Design the hub that takes torque from a strain wave reducer to the next link of an exoskeleton's leg. Hips and knees use the same one: four a year. Distances run from the reducer's output face toward the link.

- Reducer: output ring 86 mm across, twelve M4 threads on a 76 mm circle. The fixed ring round it starts 3 mm behind the face. Grease must stay inside; a 66 × 1.5 mm O-ring in the output ring's face, within the circle of threads, seals against the hub.
- Input shaft's nose bearing, 10 × 19 × 5: from 0 to 5 mm.
- Joint bearing, 50 × 65 × 7: from 8 to 15 mm, flush in a plate that starts at 8.
- Link: a 50.05 mm recess, from 22 to 24 mm; six M6 screws on a 36 mm circle and two 5 mm dowels between them.
- Angle sensor: pinion of module 1, 32 teeth, from 0 to 7 mm, its axis 72 mm away.

Torque peaks at 123 N m.

Nearly every interface is round and on one axis, so the hub is turned, in 7075-T6 to keep the leg light. The journal is cut first and then held in a collet while the rim and both reducer-side seats are turned, which keeps them true to each other.

A rim 1.5 mm deep centres on the reducer's 86 mm ring and stays 1.5 mm clear of the fixed one. The M4 heads are sunk 4.3 mm into the 7 mm flange, because the bearing's plate is only 1 mm away. The 50 mm journal carries the joint bearing against a shoulder, and its end also centres the link.

At the link, 123 N m on an 18 mm radius is 6.8 kN. Six M6 screws at 10 kN each hold about 9 kN by friction, and the dowels back them up. A 3 mm web closes the bore against grease, and the flange's flat face presses on the reducer's O-ring.

The sensor's 72 mm spacing calls for 112 teeth. They are hobbed straight into the flange, which saves a separate gear.

The part in CadQuery (millimetres):

```python
"""Output hub. z = 0 is the reducer's output face; the link lies toward -z, so the brief's distances are negative here."""

import math
import cadquery as cq

CLEAR = {3: 3.4, 4: 4.5, 5: 5.5, 6: 6.6, 8: 9}
LEAD_IN = 0.5
TIGHT = 0.02
GEAR_OUT_D = 86
OUT_PCD = 76
HUB_FLANGE = 7
HUB_L = 24
HUB_D = 50
HUB_PCD = 36
NOSE_BEARING = (10, 19, 5)  # 6800
POT_MODULE = 1
RING_TEETH = 112


def polar(r, angle):
    return r * math.cos(math.radians(angle)), r * math.sin(math.radians(angle))


def ring(diameter, count, start=0):
    return [polar(diameter / 2, start + 360 * k / count) for k in range(count)]


OUT_SCREWS = ring(OUT_PCD, 12, 15)
HUB_SCREWS = ring(HUB_PCD, 6)
HUB_PINS = ring(HUB_PCD, 2, 90)


def underside(z):
    """A workplane at z that faces -z, to drill upward from."""
    return cq.Workplane("XY", origin=(0, 0, z)).workplane(invert=True)


def teeth(module, count, z, backlash=0.1):
    """A spur gear's outline: involute, 20 degrees, a tooth on +x."""
    pitch = module * count / 2
    base, tip, root = pitch * math.cos(math.radians(20)), pitch + module, pitch - 1.25 * module
    involute = lambda r: math.degrees(math.sqrt((r / base) ** 2 - 1) - math.acos(base / r))
    half = lambda r: 90 / count - math.degrees(backlash / 2 / pitch) + involute(pitch) - involute(max(r, base))
    flank = pitch - module / 5
    wheel = cq.Workplane("XY", origin=(0, 0, z)).moveTo(*polar(root, -half(root)))
    for k in range(count):
        angle = 360 * k / count
        if k:
            wheel = wheel.lineTo(*polar(root, angle - half(root)))
        wheel = (
            wheel.threePointArc(polar(flank, angle - half(flank)), polar(tip, angle - half(tip)))
            .lineTo(*polar(tip, angle + half(tip)))
            .threePointArc(polar(flank, angle + half(flank)), polar(root, angle + half(root)))
        )
    return wheel.close()


def hub_profile():
    """Half section of the output hub's blank."""
    # the rim stands one module proud of the tooth tips, which are cut from it
    rim, r, nose = POT_MODULE * (RING_TEETH + 4) / 2, (HUB_D + TIGHT) / 2, NOSE_BEARING
    return [(7, -HUB_L), (r - LEAD_IN, -HUB_L), (r, LEAD_IN - HUB_L), (r, -HUB_FLANGE - 1), (r + 2, -HUB_FLANGE - 1), (r + 2, -HUB_FLANGE), (rim, -HUB_FLANGE),
            (rim, 1.5), (GEAR_OUT_D / 2 + LEAD_IN, 1.5), (GEAR_OUT_D / 2, 1.5 - LEAD_IN), (GEAR_OUT_D / 2, 0), (nose[1] / 2 + LEAD_IN, 0), (nose[1] / 2, -LEAD_IN),
            (nose[1] / 2, -nose[2] - 0.3), (8, -nose[2] - 0.3), (8, -nose[2] - 2), (0, -nose[2] - 2), (0, -nose[2] - 5), (7, -nose[2] - 5)]


def make_output_hub():
    """Carries the next link; its toothed rim turns the potentiometers."""
    pin = 5 - TIGHT
    return (
        cq.Workplane("XZ")
        .polyline(hub_profile())
        .close()
        .revolve(360, (0, 0, 0), (0, 1, 0))
        .intersect(teeth(POT_MODULE, RING_TEETH, -HUB_L).extrude(2 * HUB_L))
        .copyWorkplane(underside(-HUB_FLANGE))
        .pushPoints(OUT_SCREWS)
        .cboreHole(CLEAR[4], 8, 4.3)
        .copyWorkplane(underside(-HUB_L))
        .pushPoints(HUB_SCREWS)
        .hole(6, 18)
        .copyWorkplane(underside(-HUB_L))
        .pushPoints(HUB_PINS)
        .cskHole(pin, pin + 2 * LEAD_IN, 90, 11)
    )


result = make_output_hub()
```
